- Upper deck of a six-rotor drone's body; 300 a year. Datum: body centre, x towards one arm, y to the back.
- Six arm hinges, every 60 degrees from x: M3 screws at radii 155, 175 and 195 mm, 13 mm either side. Each pushes inward with up to 1.4 kN.
- A 5 mm thick finger lever rises at each hinge and sweeps radii 176 to 185 mm.
- M3 posts at (±109, ±41), (±109, ±71), (±30, ±81), (0, ±158).
- Six 1.2 mm walls midway between hinges, centred at radius 168.6 mm; tabs 8 mm wide, 44 mm either side.
- A 176 mm square cover, corners cut 36 mm, with M3 screws at (±93.5, ±56), which hold in broaching nuts pressed into 4.2 mm holes from below. Electronics below it must be reachable.
- Screws underneath need a driver: (±73.5, -104, -96, 76 and 84), (±30 and ±38, 110).
- Three antenna masts, four screws on a 25 mm circle, each with a lead.
- It must insulate.

The plate works in compression between six hinges, beside live electronics. I rout it from 2 mm phenolic laminate, which insulates and needs no tool of its own.

The outline is a hexagon, 346 mm across flats, with a 34 mm wide ear at each corner. The ears reach a radius of 199 mm to take in the outermost hinge screws, and 8 mm radii ease their roots.

Under the cover I open an octagonal hatch 150 mm wide. The posts at y = ±81 lie 6 mm from its edges and hold them against buckling.

Each lever gets a slot of 14 x 6.6 mm, which leaves 0.8 mm beside the blade and at least 1.5 mm at both ends of its sweep. Wall slots of 9.2 x 1.4 mm take the tabs with 0.2 mm of play in thickness. Holes of 5 mm let a driver through to the screws below. Each mast has a port of 15 x 8 mm beside it for its lead.

The model, in FreeCAD:

```python
"""Top plate."""

import FreeCAD as App
import Part
from FreeCAD import Vector
from math import cos, radians, sin, tan

PLATE, PANEL = 2, 1.5
M3_CLEAR = 3.2
SLOT_L, SLOT_PLAY = 9.2, 0.2
LEG_X = 109
LEG_Y = 56
SHOE_SCREW_Y = 15
ARMS = 6
APOTHEM = 173
EAR_R, EAR_W, EAR_CORNER, EAR_ROOT = 199, 34, 3.5, 8
WALL_IN = 168
WALL_T = 1.2
WALL_TAB_X = 44
PORT_L, PORT_W, PORT_R, PORT_OFFSET = 15, 8, 1.1, 19
MAST_CIRCLE, MAST_HOLE = 25, 2.5
MASTS = [(0, 135, 180), (0, -135, 0), (-144, 51.5, 150)]  # x, y and the way to the port
LEAD_HOLE, LEAD_HOLES = 5.5, [(113, 0), (-113, 0), (0, 86)]
SPARE_X, SPARE_Y = 141, 14
EDGE_POST_Y = 158  # they hold the top plate's edges down under thrust; the front hole has its post and screw like the back one
ACCESS_D = 5  # a driver reaches the box's screws through these
HATCH, HATCH_CUT, HATCH_R = 150, 34, 8  # under the cover
HATCH_POST_X, HATCH_POST_Y = 30, 81  # they keep the hatch's edges from buckling under thrust
NUT_HOLE = 4.2
COVER_SCREW_X = 93.5
COVER_SCREW_Y = 56
FORK_ROW = 13
FORK_TOP_SCREWS = (155, 175, 195)
LEVER_SLOT_FROM = 172.5
LEVER_SLOT_TO = 186.5
LEVER_SLOT_W = 6.6
LEVER_SLOT_CORNER = 0.8
BOX_W = 156
BOX_BACK = 114.5
BOX_INSIDE = BOX_W / 2 - PANEL
BLOCK_W = 6
BLOCK_PITCH = 8
TOP_BLOCKS_Y, BACK_BLOCK_X = (-100, 80), 34
ARM_ANGLES = [360 * k / ARMS for k in range(ARMS)]


def turned(x, y, angle):
    return x * cos(radians(angle)) - y * sin(radians(angle)), x * sin(radians(angle)) + y * cos(radians(angle))


def four(x, y):
    return [(x, y), (-x, y), (-x, -y), (x, -y)]


def fork_screws(radii):
    return [turned(r, side * FORK_ROW, a) for a in ARM_ANGLES for r in radii for side in (1, -1)]


def block_places(side_ys):
    sides = [(side * (BOX_INSIDE - BLOCK_W / 2), y, -90 * side) for side in (1, -1) for y in side_ys]
    return sides + [(side * BACK_BLOCK_X, BOX_BACK - PANEL - BLOCK_W / 2, 0) for side in (1, -1)]


def block_screws(side_ys):
    return [(x + dx, y + dy) for x, y, a in block_places(side_ys) for dx, dy in (turned(s * BLOCK_PITCH / 2, 0, a) for s in (1, -1))]


LEG_POSTS = four(LEG_X, LEG_Y - SHOE_SCREW_Y) + four(LEG_X, LEG_Y + SHOE_SCREW_Y)
FREE_POSTS = [(0, EDGE_POST_Y), (0, -EDGE_POST_Y), *four(HATCH_POST_X, HATCH_POST_Y)]
STANDOFFS = LEG_POSTS + FREE_POSTS
BOX_SCREWS = block_screws(TOP_BLOCKS_Y)


def place(x, y, angle=0):
    return App.Placement(Vector(x, y, 0), App.Rotation(Vector(0, 0, 1), angle))


def polar(radius, count, start_angle=0):
    angles = [start_angle + 360 * k / count for k in range(count)]
    return [place(*turned(radius, 0, a), a) for a in angles]


def outline(*corners):
    """A face through corners (x, y), or (x, y, radius) where one is rounded."""
    points = [Vector(c[0], c[1], 0) for c in corners]
    bends = []
    for i, corner in enumerate(corners):
        point = points[i]
        radius = corner[2] if len(corner) > 2 else 0
        back = (points[i - 1] - point).normalize()
        ahead = (points[(i + 1) % len(points)] - point).normalize()
        half = back.getAngle(ahead) / 2
        reach = radius / tan(half)
        middle = point + (back + ahead).normalize() * (radius / sin(half) - radius)
        bends.append((point + back * reach, middle, point + ahead * reach, radius))
    edges = []
    for i, (start, middle, end, radius) in enumerate(bends):
        edges.append(Part.LineSegment(bends[i - 1][2], start).toShape())
        if radius:
            edges.append(Part.Arc(start, middle, end).toShape())
    return Part.Face(Part.Wire(edges))


def octagon(width, cut, radius):
    half = width / 2
    return outline(*[(*turned(half, side * (half - cut), a), radius) for a in (0, 90, 180, 270) for side in (-1, 1)])


def rounded_rectangle(length, width, radius):
    return outline(*[(x, y, radius) for x, y in four(length / 2, width / 2)])


def tab_slots():
    r = (WALL_T + SLOT_PLAY) / 2
    end = SLOT_L / 2
    y = end - r
    slot = Part.Face(Part.Wire([
        Part.LineSegment(Vector(r, -y, 0), Vector(r, y, 0)).toShape(),
        Part.Arc(Vector(r, y, 0), Vector(0, end, 0), Vector(-r, y, 0)).toShape(),
        Part.LineSegment(Vector(-r, y, 0), Vector(-r, -y, 0)).toShape(),
        Part.Arc(Vector(-r, -y, 0), Vector(0, -end, 0), Vector(r, -y, 0)).toShape(),
    ]))
    walls = polar(WALL_IN + WALL_T / 2, ARMS, start_angle=30)
    return [slot.transformed((wall * place(0, tab)).toMatrix()) for wall in walls for tab in (WALL_TAB_X, -WALL_TAB_X)]


def holes(places, diameter):
    return [Part.makeCylinder(diameter / 2, PLATE, Vector(x, y, 0)) for x, y in places]


root = (APOTHEM - EAR_W / 2 * sin(radians(30))) / cos(radians(30))
ear = [(root, -EAR_W / 2, EAR_ROOT), (EAR_R, -EAR_W / 2, EAR_CORNER), (EAR_R, EAR_W / 2, EAR_CORNER), (root, EAR_W / 2, EAR_ROOT)]
masts = [place(x, y, a) for x, y, a in MASTS]
up = Vector(0, 0, PLATE)

plate = outline(*[(*turned(x, y, a), r) for a in ARM_ANGLES for x, y, r in ear]).extrude(up)

openings = [octagon(HATCH, HATCH_CUT, HATCH_R)] + tab_slots()
lever_slot = rounded_rectangle(LEVER_SLOT_TO - LEVER_SLOT_FROM, LEVER_SLOT_W, LEVER_SLOT_CORNER)
openings += [lever_slot.transformed(p.toMatrix()) for p in polar((LEVER_SLOT_FROM + LEVER_SLOT_TO) / 2, ARMS)]
port = rounded_rectangle(PORT_L, PORT_W, PORT_R)
openings += [port.transformed((mast * place(0, PORT_OFFSET)).toMatrix()) for mast in masts]

mast_screws = [(mast * p).Base for mast in masts for p in polar(MAST_CIRCLE / 2, 4, start_angle=45)]
cutters = [face.extrude(up) for face in openings]
cutters += holes(fork_screws(FORK_TOP_SCREWS) + STANDOFFS, M3_CLEAR)
cutters += holes([(p.x, p.y) for p in mast_screws], MAST_HOLE)
cutters += holes([(x, y) for x, y, a in MASTS] + four(SPARE_X, SPARE_Y), MAST_HOLE)
cutters += holes(BOX_SCREWS, ACCESS_D)
cutters += holes(LEAD_HOLES, LEAD_HOLE)
cutters += holes(four(COVER_SCREW_X, COVER_SCREW_Y), NUT_HOLE)

result = plate.cut(cutters)
Part.show(result)
```
